- Mixes a supersonic air jet with air sucked from a vacuum chamber, and blows both into the next stage.
- Datum: its upstream end.
- Before it: a nozzle with a 12.03 mm spigot (12 s7), 6 long, and a nose that ends at 17 mm, 3.6 mm wide, with a 2 mm jet.
- Around it: a 15.5 mm guide bore; the suction chamber lies from 6.5 to 33.5 mm.
- After it: a nozzle that starts at 32 mm, with a 12.5 H7 socket 6 deep that narrows to 12. Its suction windows are centred at 46.5 mm and its 8 mm funnel mouth lies at 52 mm.
- It also carries a rubber flap sleeve, whose ring is 10.6 mm in bore, 3 long and 0.8 thick, from 38 mm on. Two opposite pins, 1.4 mm thick and 0.4 long, keep the flaps in line with the windows.
- Joints are permanent. Quantity: 1,000 a year.

I turn it from 6061-T6 in two chuckings and cross-drill it between them. The outside is 14.94 mm, which slides through the guide.

A 12 mm socket runs 20 mm deep. Its mouth, bored to H7, grips the previous spigot, and the rest leaves room round the nose. One 6 mm cross hole at 14.5 mm makes both suction windows, 57 mm² together, well inside the chamber.

A 60° funnel leads from 5.5 mm into a 3.5 mm mixing bore about 15 mm long, over four diameters. The last 7 mm widen to 4.2 mm to recover pressure.

Outside, a 12.53 mm spigot, turned to 12.5 s7 (12.528 to 12.546 mm), presses into the next socket. Being larger than the first joint and smaller than the last, it grips in the right order only. The 10.8 mm collar behind it stretches the sleeve's ring by 0.2 mm, and two 1.6 mm holes take the pins. The tip ends at 44 mm with a 0.8 mm wall, 8 mm before the next funnel.

CAD program (CadQuery, mm):

```python
"""Second nozzle."""

import math
import cadquery as cq

LEAD = 0.4  # lead-in chamfers of bores and spigots
CARTRIDGE_BORE = 15
SOCKET_D = 12
PLAY = 0.06
PLUG_L = 6
SOCKET_L = 20
STAGES = (8, 40, 76)
JOINTS, JOINT_PRESS, JOINT_RAMP = (12, 12.5, 13), 0.03, 1  # each stage's press fit has its own diameter, so the nozzles join in one order only
MIXERS = {2: (5.5, 3.5, 4.2, 7), 3: (8, 5, 6, 14)}  # stage nozzle: mouth, bore, exit, length of the cone
NOSE_WALL, NOSE_TAPER, NOSE_L = 0.8, 0.7, 3
WINDOW_D, WINDOW_AT, PIN_HOLE_D, PIN_HOLE_DEEP = 6, 14.5, 1.6, 0.6
FLAP_T = 0.8
FLAP_RING = 3
FLAP_D = SOCKET_D + 0.2  # moulded oversize, so that the tongues press on their windows
FLAP_BORE = FLAP_D - 2 * FLAP_T
FLAP_COLLAR = FLAP_BORE + 0.2  # the sleeve's ring is stretched over it
POINT_SLOPE = math.radians(31)  # of a 118 degree drill point
POINT = math.tan(POINT_SLOPE) / 2  # its height, per diameter
SIDES = (-1, 1)


def turned(points):
    """A round piece, from the corners (diameter, z) of its half section."""
    return cq.Workplane("XZ").polyline([(d / 2, z) for d, z in points]).close().revolve(360, (0, 0, 0), (0, 1, 0))


def drilled(d, depth):
    """The room of a blind hole below z = 0, with the drill's point."""
    return turned([(0, 0), (d, 0), (d, -depth), (0, -depth - POINT * d)])


def funnel(mouth, bore):
    """Depth of a 60 degree funnel."""
    return (mouth - bore) / 2 / math.tan(math.radians(30))


BARREL_D = CARTRIDGE_BORE - PLAY


def spigot(joint, shoulder):
    """Corners of a nozzle's outside, from its shoulder over the spigot that is pressed into the next socket."""
    d, end = joint + JOINT_PRESS, shoulder + PLUG_L
    return [(BARREL_D, shoulder), (d, shoulder), (d, end - 2 * LEAD), (d - 2 * LEAD, end)]


def socket(joint):
    """Corners of a socket, from its mouth over the press fit to its floor; a joint wider than SOCKET_D narrows to it on a ramp."""
    ramp = [(joint, PLUG_L), (SOCKET_D, PLUG_L + JOINT_RAMP)] if joint > SOCKET_D else []
    return [(joint + LEAD, 0), (joint, LEAD), *ramp, (SOCKET_D, SOCKET_L)]


def stage_nozzle(outside, joint, mouth, bore, exit_d, cone):
    """A nozzle with a socket at z = 0 for the one before it, two suction windows, a funnel, a mixing bore and a widening cone."""
    length = outside[-1][1]
    passage = [(exit_d, length), (bore, length - cone), (bore, SOCKET_L + funnel(mouth, bore)), (mouth, SOCKET_L), *socket(joint)[::-1]]
    windows = cq.Workplane("YZ", origin=(0, 0, WINDOW_AT)).circle(WINDOW_D / 2).extrude(CARTRIDGE_BORE / 2, both=True)
    return turned([(BARREL_D - LEAD, 0), (BARREL_D, LEAD / 2), *outside, *passage]).cut(windows)


def mixer_nose(stage):
    """Corners from the shoulder over the spigot and the collar that carries the next stage's flap sleeve, to the tip."""
    shoulder, tip = STAGES[stage - 1] - STAGES[stage - 2], MIXERS[stage][2] + 2 * NOSE_WALL
    collar, end = shoulder + PLUG_L, shoulder + PLUG_L + FLAP_RING
    return [*spigot(JOINTS[stage - 1], shoulder), (FLAP_COLLAR, collar), (FLAP_COLLAR, end - LEAD), (FLAP_COLLAR - 2 * LEAD, end), (tip + 2 * NOSE_TAPER, end),
            (tip, end + NOSE_L)]


def pin_station(stage):
    return STAGES[stage - 1] - STAGES[stage - 2] + PLUG_L + FLAP_RING / 2


stage = 2

nozzle = stage_nozzle(mixer_nose(stage), JOINTS[stage - 2], *MIXERS[stage])
# holes for the sleeve's pins, in line with the windows
for side in SIDES:
    pin_hole = drilled(PIN_HOLE_D, PIN_HOLE_DEEP).rotate((0, 0, 0), (0, 1, 0), side * 90)
    nozzle = nozzle.cut(pin_hole.translate((side * FLAP_COLLAR / 2, 0, pin_station(stage))))

result = nozzle
```
